To level the AUV in the tank we add or remove ballast at its forward joint, and this is the single piece of that ballast. Plan on 17 per vehicle, 204 a year, about 15 kg in all and in steps under 1 kg.

The pieces stack against the flat web of a joint ring, low in the hull. From the hull axis, the ring has M6 threads on the centreline 75 and 105 mm below. Its pocket has a radius of 140 mm, cut off at 132 mm to each side. A zinc anode above reaches down to 35 mm below the axis. The deeper stack holds 13 pieces and has 85 mm before it meets foam. The other holds 4 and has 30.5 mm, and its foam has a slot 20.6 mm wide down the middle, where the screw heads go. It all sits in sea water, and the vehicle is lifted at 2 g.

The ballast wants to be low, compact and cheap, so I fill the bottom of the pocket with a segment of 6 mm mild steel plate. Laser cutting gives outline and holes in one go, and galvanising protects it from the sea.

Its radius of 136 mm leaves 4 mm to the pocket. The flat top lies 37 mm below the axis, 2 mm under the anode. That makes about 19,000 mm² of plate: 19,000 × 6 × 7.85 × 10⁻⁶ = 0.90 kg each, inside the step that was asked for, and 15.2 kg for seventeen. Thirteen stack to 78 mm and the screw heads add 6, so 1 mm is left for the zinc coats. That isn't enough: hot-dip zinc on 6 mm steel is about 0.07 mm thick, so 26 faces add 1.8 mm and the heads would run 0.8 mm into a plain face of foam. The stack of four is clear: its plates come to 24 + 0.6 = 24.6 mm of the 30.5, and its heads, 10 mm across, stand in the slot. For the deeper stack I ask the foam's designer for a groove for the heads, 20 mm wide and 5 mm deep, down the middle of its face from the top edge to 115 mm below the axis. That leaves 4.2 mm beyond the heads, and the plates, at 78 + 1.8 = 79.8 mm, end 5.2 mm short of the foam. The first full stack still has to be measured.

Two 6.6 mm holes match the ring's threads, so one pair of long screws holds a whole stack and it can't turn. The two sharp corners are rounded to 6 mm for the hands that shuffle these plates on deck.

The model, in build123d:

```python
"""Trim weight."""

from functools import cache
from typing import NamedTuple
from build123d import *

X = Vector(1, 0, 0)
Y = Vector(0, 1, 0)
TRIM_T = 6
TRIM_TOP = -37
TRIM_R = 136
TRIM_SCREW_Z = (-75, -105)
METRIC = {3: (0.5, 3.4, 5.5, 2.5), 4: (0.7, 4.5, 7, 3), 5: (0.8, 5.5, 8.5, 4), 6: (1, 6.6, 10, 5), 8: (1.25, 9, 13, 6), 10: (1.5, 11, 16, 8)}


class Bore(NamedTuple):
    at: Vector
    along: Vector
    d: float
    depth: float
    thread: float = 0  # nominal size, tapped to thread_depth
    thread_depth: float = 0
    pitch: float = 0
    sink: float = 0
    counter: tuple = ()  # diameter, depth
    reamed: bool = False


def passing(at, along, m, depth, sunk=0, counter=0, washer=False):
    """A screw's clearance hole; sunk: how deep a countersunk head lies; counter: the depth of a counterbore."""
    return Bore(Vector(at), Vector(along), METRIC[m][1], depth, sink=round(2.24 * m + 2 * sunk, 2) if sunk else 0, counter=(2 * m + 1 if washer else METRIC[m][2] + 1, counter) if counter else ())


TRIM_SCREWS = [passing((TRIM_T, 0, z), -X, 6, TRIM_T) for z in TRIM_SCREW_Z]


def aim(at, way):
    """The place at a point whose z points along way."""
    way = Vector(way)
    return Location(Plane(at, x_dir=Y if abs(way.X) > 0.99 else X - way * way.X, z_dir=way))


def outline(points, plane=Plane.XY):
    """The face inside a list of corners."""
    spots = [p for p in points if isinstance(p, tuple)]
    arcs = {sum(isinstance(p, tuple) for p in points[:k]) - 1: r for k, r in enumerate(points) if not isinstance(r, tuple)}
    with BuildSketch(plane) as sketch:
        with BuildLine():
            for k, (a, b) in enumerate(zip(spots, spots[1:] + spots[:1])):
                RadiusArc(a[:2], b[:2], arcs[k]) if k in arcs else Line(a[:2], b[:2])
        make_face()
        for x, y, size in (p for p in spots if len(p) == 3):
            corner = sketch.vertices().sort_by_distance((x, y, 0))[0]
            fillet(corner, size) if size > 0 else chamfer(corner, -size)
    return sketch.sketch


@cache
def hole_shape(d, depth, thread, thread_depth, pitch, sink, counter, reamed):
    """What the drill, tap and counterbore take away, from 1 mm above the face."""
    if sink:
        mouth = [(sink / 2 + 1, 1), (d / 2, (d - sink) / 2)]
    elif counter:
        mouth = [(counter[0] / 2, 1), (counter[0] / 2, -counter[1]), (d / 2, -counter[1])]
    elif thread:
        mouth = [(thread / 2, 1), (thread / 2, -thread_depth), (d / 2, -thread_depth)]
    else:
        mouth = [(d / 2, 1)]
    with BuildPart() as hole:
        revolve(outline([(0, 1), *mouth, (d / 2, -depth), (0, -depth - 0.3 * d)], Plane.XZ), Axis.Z)
    return hole.part


def drilled(holes):
    add([aim(h.at, -h.along) * hole_shape(*h[2:]) for h in holes], mode=Mode.SUBTRACT)


with BuildPart() as weight:
    with BuildSketch(Plane.YZ) as plate:
        Circle(TRIM_R)
        with Locations((0, TRIM_TOP)):
            Rectangle(2 * TRIM_R + 2, TRIM_R, align=(Align.CENTER, Align.MAX), mode=Mode.INTERSECT)
        fillet(plate.vertices(), 6)
    extrude(amount=TRIM_T)
    drilled(TRIM_SCREWS)

result = weight.part
```
